A gold ornament for the right elbow of a toy robot: a joint cover, with a piston that seems to drive the upper arm. It is only for looks, and the arm under it doesn't bend.

With the elbow's centre as datum, x to the tail and y up, and heights outwards from the arm's seam:

- The elbow's boss is 15.6 mm across, with a bevel of 0.3 mm round its face at 10.4. It has two holes of 2.64 mm, right through its wall of 1.6 mm, 5 mm each side of the centre on a line at 45°.
- The upper arm's face beside the boss is at 8. A slope of 45° runs down to it from 8.4 at the boss's side, and meets it 8.25 mm from the centre.
- The shoulder is a drum of 15.2 mm radius round (21.4, 24.7), with its face at 9.5.

It must not come off in a child's hands and needn't come off for service. We build 60,000 toys a year, with one each.

The ornament lies on two levels, the boss at 10.4 and the arm at 8, and must look like one mechanism. So disc and piston are one ABS moulding, sprayed gold.

The disc is 15.4 mm across, just inside the boss's edge, and rises 2.8 mm with a dished face. The piston starts down on the arm at 8 and rises to 11.6. Where it passes onto the boss, 1.2 mm of thickness remains. The 1 mm bevel of its other edges would leave at most 0.84 mm where it joins the disc, so its inner end has none and the full 1.2 mm runs into the disc. Its underside is cut to the boss with at least 0.6 mm to spare and its end to the shoulder drum with at least 0.3 mm. The slope round the boss sets the first cut's radius of 8.5 mm: at 8 the slope is 8.25 mm from the centre and the cut 8.47 mm. A radius of 8.2 mm would clear the boss but leave only 8.17 mm there, so that the piston's edge would ride 0.09 mm up the slope and keep the piece off its seat.

Two pegs of 2.54 mm, 1.6 mm long, set place and angle. They are plain and loose by 0.1 mm, as solvent holds the piece for good. The mask keeps paint off them, so the solvent meets bare ABS.

The pegs hold only the disc, though. Prised up at its far end, 11 mm from the joint, the piston would snap off at about 4 N even with the full 1.2 mm (5 × 1.2² / 6 = 1.2 mm³, which at 40 MPa bears 48 N mm), and leave a small part in a child's hands. So the mask covers the piston's underside too, and solvent bonds it to the arm over about 9 × 5.5 mm. Even at 5 MPa that joint, of 50 mm² and 5.5 × 9² / 6 = 74 mm³, bears about 50 N at the piston's far end, 6 mm from the joint's middle (5 / (1/50 + 6/74)).

The model, in CadQuery:

```python
"""Elbow disc right. The elbow's centre is at x = -28.4, y = 124.3, the arm's seam at z = 0, and in the result outward is -z."""

import math
import cadquery as cq

EDGE_R = 0.8
DRAFT = 1.0
PIN_DRAFT = 0.6
GROOVE, GROOVE_DEEP = 0.7, 0.5  # panel lines
BEYOND = 40  # a height above the whole piece
SHOULDER = (-7, 149)
ELBOW = (-28.4, 124.3)
ELBOW_DISC = (7.7, 1, 2.8, 2.9, 2.6)
ELBOW_TRIM = 45
ELBOW_SPOKES = (98, 190)
PISTON, PISTON_LINE = [(-24.4, 130.6), (-17.6, 139, 1), (-13.2, 136.2, 1), (-16, 131.4, 6), (-21.4, 126.4, EDGE_R, 0)], [(-18.6, 136.8), (-14.6, 134)]  # no bevel on the inner end, which runs into the disc
TRIM_PEG_D = 2.6
TRIM_PEG_L = 1.6
ELBOW_PEGS = 5
SHOULDER_R = 15.2
ARM_W = 9.5
UPPER_ARM_W = 8
ELBOW_BOSS_R = 8
ELBOW_SEAT = 10.4


def polar(centre, radius, angle):
    return centre[0] + radius * math.cos(math.radians(angle)), centre[1] + radius * math.sin(math.radians(angle))


def slope(angle):
    return math.tan(math.radians(angle))


def outline(shape, z, depths):
    """The convex outline at height z with rounded corners, each edge moved in by its depth."""
    points = [cq.Vector(c[0], c[1], z) for c in shape]
    ways = [(b - a).normalized() for a, b in zip(points, points[1:] + points[:1])]
    ring = []
    for k, point in enumerate(points):
        turn = ways[k - 1].cross(ways[k]).Length
        p = point + (ways[k] * depths[k - 1] - ways[k - 1] * depths[k]) * (1 / turn)
        half = ways[k - 1].getAngle(ways[k]) / 2
        radius = shape[k][2] if len(shape[k]) > 2 else EDGE_R
        reach = max(radius - min(depths[k - 1], depths[k]), 0.25) * math.tan(half)
        middle = p + (ways[k] - ways[k - 1]).normalized() * (reach * math.tan(half / 2))
        ring.append((p - ways[k - 1] * reach, middle, p + ways[k] * reach))
    edges = []
    for (a, middle, b), following in zip(ring, ring[1:] + ring[:1]):
        edges.append(cq.Edge.makeThreePointArc(a, middle, b))
        edges.append(cq.Edge.makeLine(b, following[0]))
    return cq.Wire.assembleEdges(edges)


def pad(shape, high, bevel, base=0.0):
    """The outline raised from base to high with draft.
    bevel: (across, down) at the top edge."""
    shares = [c[3] if len(c) > 3 else 1 for c in shape]
    knee = high - bevel[1]
    rings = [
        outline(shape, base, [0] * len(shape)),
        outline(shape, knee, [(knee - base) * slope(DRAFT)] * len(shape)),
        outline(shape, high, [(high - base) * slope(DRAFT) + bevel[0] * s for s in shares]),
    ]
    return cq.Workplane(obj=cq.Solid.makeLoft(rings, True))


def turned(at, profile):
    """A profile of (radius, z) turned about z."""
    return (
        cq.Workplane("XZ")
        .polyline(profile)
        .close()
        .revolve(360, (0, 0, 0), (0, 1, 0))
        .translate((*at, 0))
    )


def drum(at, radius, high, base=0.0):
    """A round boss with draft."""
    return turned(at, [(0, base), (radius, base), (radius - (high - base) * slope(DRAFT), high), (0, high)])


def peg(at, d, tip, root, lead):
    """A post of diameter d at its tip, with draft towards its root and a lead-in at the tip."""
    wide = d / 2 + (root - tip) * slope(PIN_DRAFT)
    return turned(at, [(0, tip), (d / 2 - lead, tip), (d / 2, tip + lead), (wide, root), (0, root)])


def stroke(path, low, high, width=GROOVE):
    """A band along a line, from low to high."""
    (x0, y0), (x1, y1) = path
    return (
        cq.Workplane("XY")
        .box(math.hypot(x1 - x0, y1 - y0), width, high - low, centered=(False, True, False))
        .rotate((0, 0, 0), (0, 0, 1), math.degrees(math.atan2(y1 - y0, x1 - x0)))
        .translate((x0, y0, low))
    )


def sector(at, inner, outer, start, end, low, high):
    """Part of a ring, from one angle to another."""
    middle = (start + end) / 2
    return (
        cq.Workplane("XY", origin=(0, 0, low))
        .moveTo(*polar(at, inner, start))
        .lineTo(*polar(at, outer, start))
        .threePointArc(polar(at, outer, middle), polar(at, outer, end))
        .lineTo(*polar(at, inner, end))
        .threePointArc(polar(at, inner, middle), polar(at, inner, start))
        .close()
        .extrude(high - low)
    )


def dial(at, radius, face, start=20):
    """The centre dimple and three curved slots that trim every hub."""
    low, high = face - GROOVE_DEEP, face + 1
    tool = cq.Workplane("XY", origin=(*at, low)).circle(0.55 * radius / 2).extrude(high - low)
    for k in range(3):
        angle = start + 120 * k
        tool = tool.union(sector(at, 0.6 * radius, 0.6 * radius + GROOVE, angle, angle + 65, low, high))
    return tool


def beside(at, apart, angle):
    return [polar(at, apart, angle), polar(at, apart, angle + 180)]


def dished(radius, rim, crest, inner, high):
    """A trim disc on z = 0: a cone up from its rim, a dish, and a raised centre."""
    return turned((0, 0), [(0, 0), (radius, 0), (radius - 0.1, rim), (0.74 * radius, crest), (0.68 * radius, crest),
                           (inner + 0.9, crest - 1), (inner + 0.3, crest - 1), (inner, high), (0, high)])


def spoked(disc, angles):
    """That disc with radial lines from its dish to its rim."""
    skin = dished(*disc)
    floor = skin.translate((0, 0, -GROOVE_DEEP))
    body = skin
    for a in angles:
        path = [polar((0, 0), r, a) for r in (disc[3] + 1.4, disc[0] - 0.4)]
        body = body.cut(stroke(path, 0.5, BEYOND).cut(floor))
    return body


def make_elbow_disc_left():
    """With the piston that runs up the arm."""
    piston_top = ELBOW_SEAT + 1.2
    disc = (
        spoked(ELBOW_DISC, ELBOW_SPOKES)
        .translate((*ELBOW, ELBOW_SEAT))
        .union(pad(PISTON, piston_top, (1, 1), base=UPPER_ARM_W))  # its underside stays free of paint, as solvent bonds it to the arm
        .cut(drum(ELBOW, ELBOW_BOSS_R + 0.5, ELBOW_SEAT, base=6))  # clears the slope round the boss too
        .cut(drum(SHOULDER, SHOULDER_R + 0.3, ARM_W, base=6))
    )
    for at in beside(ELBOW, ELBOW_PEGS, ELBOW_TRIM):
        disc = disc.union(peg(at, TRIM_PEG_D - 0.06, ELBOW_SEAT - TRIM_PEG_L, ELBOW_SEAT + 0.5, 0.3))
    return (
        disc
        .cut(dial(ELBOW, ELBOW_DISC[3] - 0.2, ELBOW_SEAT + ELBOW_DISC[4]))
        .cut(stroke(PISTON_LINE, piston_top - GROOVE_DEEP, piston_top + 2))
    )


result = make_elbow_disc_left().mirror("XY")
```
